- Short shaft that brings the turning motion into a sealed 10 kV gas switch. Distances in mm from the gas shell's front face.
- Outside, a ratchet 8 thick with a square bore of 17.2 sits at 33 to 41 in front. A bulkhead with a hole of 27 stands at 29 to 32 in front.
- The drive shaft ends 41.5 in front, with a pilot 9.9 across and 16 long. It must stay in line with this shaft, yet turn up to 56 degrees against it.
- A rotary seal, 25 x 40 x 7, sits 3 to 10 inside and holds SF6 at 0.4 bar.
- From 13 inside, a resin rotor is cast round the shaft, with a journal of 30. Its first live blade lies 109 inside.
- Worst torque, if a blade sticks: a hand's 250 N on a lever of 515 and the opening spring's 37 N m (estimated), so 166 N m.
- 400 a year, two in each station.

The seal sets the diameter: bright 42CrMo4 bar of 25 mm, whose round middle runs in the seal's lip and passes the bulkhead with at least 1 mm all round. The seal can only go on over the front end, since the resin closes the rear. A sharp edge at the start of the round could cut the lip there and let the gas out. So the round starts with a smooth taper, 4 mm long, from 25 down to 22.7 mm, level with the square's corners.

Both ends are milled to a 17 mm square, which carries torque without a key or pin. The front one is 8 mm long and fills the ratchet. The rear one is 50 mm long and is gripped by the resin. At 166 N m the resin bears about 3 × 166,000/(50 × 15²) = 44 MPa on the flats, which are 15 mm wide. The square's corners are taken off by 1 mm, which leaves 3.7 mm of resin over them in the 30 mm journal. It ends 46 mm short of the first live blade.

A reamed bore of 10 mm, 18 mm deep, takes the drive shaft's pilot. It keeps the two shafts in line and lets one run ahead of the other. The bore weakens the front square by about 8%: 166,000/(0.92 × 0.208 × 17³) = 177 MPa in torsion, which this steel bears.

CAD program (build123d, mm):

```python
"""Switch shaft. The ratchet sits on its square nose, and the drive shaft's pilot runs in it.
The gas shell's front face lies on y = 200, and y runs inward."""

from build123d import *

SHELL_Y = (200, 860)
SHAFT_D = 25
SHAFT_SQUARE = 17
JOURNAL_IN = 13
SHAFT_ROOT = 50
ROD_LEAD = 2
RATCHET_Y = 159
RATCHET_T = 8
DRIVE_PILOT = (10, 16)
SEAL_LEAD = (22.7, 4)  # small end and length of the taper that opens the seal's lip
CUT = Mode.SUBTRACT
X, Y, Z = Vector(1, 0, 0), Vector(0, 1, 0), Vector(0, 0, 1)


def facing(point, z_dir, x_dir=None):
    """A place at a point, with its z axis along z_dir."""
    z_dir = Vector(z_dir)
    return Location(Plane(origin=point, x_dir=x_dir or (Y if abs(z_dir.X) > 0.1 else X), z_dir=z_dir))


def outline(points):
    return Face(Wire.make_polygon([Vector(*p) for p in points]))


def run(section, axis, start, end, mode=Mode.ADD):
    """Extrudes a section along an axis. Its points are (y, z) for X, (x, z) for Y and (x, y) for Z."""
    plane = Plane.YZ if axis is X else Plane.XZ if axis is Y else Plane.XY
    extrude(Pos(axis * start) * (plane * section), amount=end - start, dir=axis, mode=mode)


def holes(points, d, axis=Z, length=20, mode=CUT):
    """Round holes along an axis, each centred on its point."""
    with Locations(*[facing(p, axis) for p in points]):
        Cylinder(d / 2, length, mode=mode)


def mirrored(points):
    return [*points, *[(-x, z) for x, z in reversed(points) if abs(x) > 0.001]]


def shaft_square():
    half = SHAFT_SQUARE / 2
    return mirrored([(half - 1, -half), (half, 1 - half), (half, half - 1), (half - 1, half)])


shoulder, root, (pilot, length) = RATCHET_Y + RATCHET_T, SHELL_Y[0] + JOURNAL_IN, DRIVE_PILOT
lead_d, lead = SEAL_LEAD
with BuildPart() as part:
    holes([(0, (shoulder + lead + root) / 2, 0)], SHAFT_D, Y, root - shoulder - lead, Mode.ADD)
    with Locations(facing((0, shoulder + lead / 2, 0), Y)):
        Cone(lead_d / 2, SHAFT_D / 2, lead)  # smooth, since the seal's lip slides up it
    run(outline(shaft_square()), Y, RATCHET_Y, root + SHAFT_ROOT)
    holes([(0, RATCHET_Y, 0)], pilot, Y, 2 * (length + ROD_LEAD))

result = part.part
```
